A microscope's focus pinion lifts its turret carriage through this rack; each of 400 instruments a year has one. Heights are from the pinion's axis, with the carriage 2 mm above its lower stop.

The pinion is stainless steel, module 0.5, 24 teeth, 20° pressure angle and 12 mm wide. The carriage presents a flat vertical face 5.5 mm from the pinion's axis, on the side where the rack runs. That face spans heights 81 to 141 mm, with M3 threads at 91 and 124 mm in line with the pinion's middle. The carriage travels 2 mm down and 9 mm up, and its own top must reach the upper stop first.

A guide block stands 7.5 mm from the rack's centreline on one side, and the carriage's edge is 5 mm away on the other. The weight is 10 N, always downward. If someone keeps turning at a stop, the teeth see 83 N. Smooth motion matters, as focus is set to 3 µm.

The teeth must work about 90 mm below the nearest screw, so this is a stiff bar first and a rack second. I use 10 mm square brass, sawn to 150 mm, with the teeth milled across its lower end by a form cutter. Brass cuts cleanly and runs well against the steel pinion.

At the upper stop the lower screw is 100 mm above the pinion. The teeth push the bar away with 83 × tan 20° = 30 N, which bends it 0.12 mm (30 × 100³ / (3 × 100,000 × 833)). A bar 5 mm thick would bend eight times as far, about the full 1 mm by which the teeth overlap, and could jump.

Tooth tips and mounting face share one plane, so the carriage's face sets the depth of mesh directly. Fourteen gaps cover the 11 mm stroke with 4 to 5 mm over at each end. They are cut 0.12 mm wider than standard to keep the mesh from binding, and the steady weight holds the teeth on one flank, so the play isn't felt.

CAD program (OpenSCAD, mm):

```openscad
// Rack.

$fn = 96;

CLEAR_3 = 3.4;  // M3 screw clearance hole
RACK_W = 10;
RACK_ENDS = [-18, 132];
RACK_HOLES = [155, 188];
RACK_GAPS = [-9:4];
KNOB_Z = 64;
PINION_M = 0.5;
RACK_BACKLASH = 0.12;
eps = 0.01;

// Half the width of a tooth gap at height y above the pitch line.
function gap(y) = PI * PINION_M / 4 + RACK_BACKLASH / 2 + y * tan(20);

module tooth_gap() {
    polygon([
        for (p = [[-1.25, -1], [1.5, -1], [1.5, 1], [-1.25, 1]])
            [p[0] * PINION_M, p[1] * gap(p[0] * PINION_M)]
    ]);
}

module profile() {
    difference() {
        translate([PINION_M - RACK_W, RACK_ENDS[0]])
            square([RACK_W, RACK_ENDS[1] - RACK_ENDS[0]]);
        for (k = RACK_GAPS)
            translate([0, k * PI * PINION_M])
                tooth_gap();
    }
}

module rack() {
    difference() {
        rotate([90, 0, 90])
            linear_extrude(height = RACK_W, center = true)
                profile();
        for (z = RACK_HOLES)
            translate([0, PINION_M - RACK_W / 2, z - KNOB_Z])
                rotate([90, 0, 0])
                    cylinder(d = CLEAR_3, h = RACK_W + 2 * eps, center = true);
    }
}

rack();
```
